An instrument levels itself on three balls. Please design the seat under one of them: it must guide the ball along a line toward a fixed ball 93.5 mm away, and let it move only along that line.

Heights are from the foot's underside. The seat goes in an 8 mm reamed through-hole; the metal round it runs from 1.5 to 6. The ball is 6 mm, hardened, with its centre at 10.2 on the hole's axis. It slides 0.13 mm along the line and carries up to 70 N downward while it twists.

The ball's holder has a collar 11.6 across, whose underside is at 9.3; it leans up to 6° about the ball's centre. To set the seat's direction, the foot has a lug: its face is 4.7 from the hole's axis, 30° anticlockwise from the line seen from above, and reaches up to 7.8, where it has drawn back by 0.1.

Damp is possible. We need 3,000 a year.

A right-angled vee leaves the ball one free direction. It touches each wall at 45°, with 70/√2 = 50 N. On a 6 mm ball that gives a contact about 0.2 mm across and a mean pressure near 1,600 MPa. Soft stainless would soon dent, so I take 420, turned and hardened to 52 HRC, whose hardness is about three times that pressure.

The vee's apex lies at 10.2 − 3 × √2 = 5.96. Its ends let the ball slide 1.2 mm each way, ample for 0.13 mm and for errors in the holes' places.

The head is 10.5 across and ends at 8.6. The ball touches at 8.08, safely below the lip, and the collar still clears the head by about 0.1 mm at 6°. A flat 4.6 mm from the axis lies against the lug with 0.1 mm of room, which points the vee while it is pressed in. The shank, 8.02 mm, is ground for the press fit and stops at 1.8, inside the metal.

CAD program (FreeCAD, mm):

```python
"""Tip seat. The vee, along x; a flat on its head lies against a lug of the foot."""

import math
import FreeCAD as App
import Part
from FreeCAD import Vector

LEVEL_R, BALL_D, TIP_Z = 54, 6, 10.2
FOOT_DECK = 6
SEAT_D, SEAT_HEAD, SEAT_LOW, SEAT_TOP, SEAT_FLAT, VEE_L = 8, 10.5, 1.8, 8.6, 4.6, 2.4
Z = Vector(0, 0, 1)


def polar(r, degrees):
    return r * math.cos(math.radians(degrees)), r * math.sin(math.radians(degrees))


def ring(r, angles):
    return [polar(r, a) for a in angles]


def box(w, h, r, z):
    """A level rectangular wire with rounded corners, centred on the z axis."""
    x, y = w / 2, h / 2
    k = r * (1 - math.sqrt(0.5))
    corners = [
        [(-x, -y + r), (-x + k, -y + k), (-x + r, -y)],
        [(x - r, -y), (x - k, -y + k), (x, -y + r)],
        [(x, y - r), (x - k, y - k), (x - r, y)],
        [(-x + r, y), (-x + k, y - k), (-x, y - r)],
    ]
    marks = [[Vector(u, v, z) for u, v in corner] for corner in corners]
    edges = []
    for here, there in zip(marks, marks[1:] + marks[:1]):
        edges.append(Part.Arc(*here).toShape())
        edges.append(Part.LineSegment(here[-1], there[0]).toShape())
    return Part.Wire(edges)


JACK_ANGLES = -30, 210
JACKS = ring(LEVEL_R, JACK_ANGLES)
PIVOT = polar(LEVEL_R, 90)
VEE_WAY = Vector(*PIVOT, 0) - Vector(*JACKS[0], 0)
VEE_ANGLE = math.degrees(math.atan2(VEE_WAY.y, VEE_WAY.x))

VEE_Z = TIP_Z - BALL_D / math.sqrt(2)
VEE_DEPTH = 4

SEAT_FLAT_WAY = JACK_ANGLES[0] + 180 - VEE_ANGLE

# The turned blank: lead-in, shank and head
shank_r = (SEAT_D + 0.02) / 2
lead = Part.makeCone((SEAT_D - 0.8) / 2, shank_r, 0.4, Vector(0, 0, SEAT_LOW))
shank = Part.makeCylinder(shank_r, FOOT_DECK - SEAT_LOW - 0.4, Vector(0, 0, SEAT_LOW + 0.4))
head = Part.makeCylinder(SEAT_HEAD / 2, SEAT_TOP - FOOT_DECK, Vector(0, 0, FOOT_DECK))
seat = lead.multiFuse([shank, head]).removeSplitter()

# The vee, opening upward at 45 degrees on all sides
vee = Part.makeLoft([
    box(VEE_L + 0.2, 0.2, 0.08, VEE_Z + 0.1),
    box(VEE_L + 0.2 + 2 * VEE_DEPTH, 0.2 + 2 * VEE_DEPTH, 0.08 + VEE_DEPTH, VEE_Z + 0.1 + VEE_DEPTH),
], True, True)

# The flat on the head
flat = Part.makeBox(4, 12, 4, Vector(SEAT_FLAT, -6, FOOT_DECK))
flat.rotate(Vector(0, 0, 0), Z, SEAT_FLAT_WAY)

result = seat.cut(vee).cut(flat).removeSplitter()
Part.show(result)
```
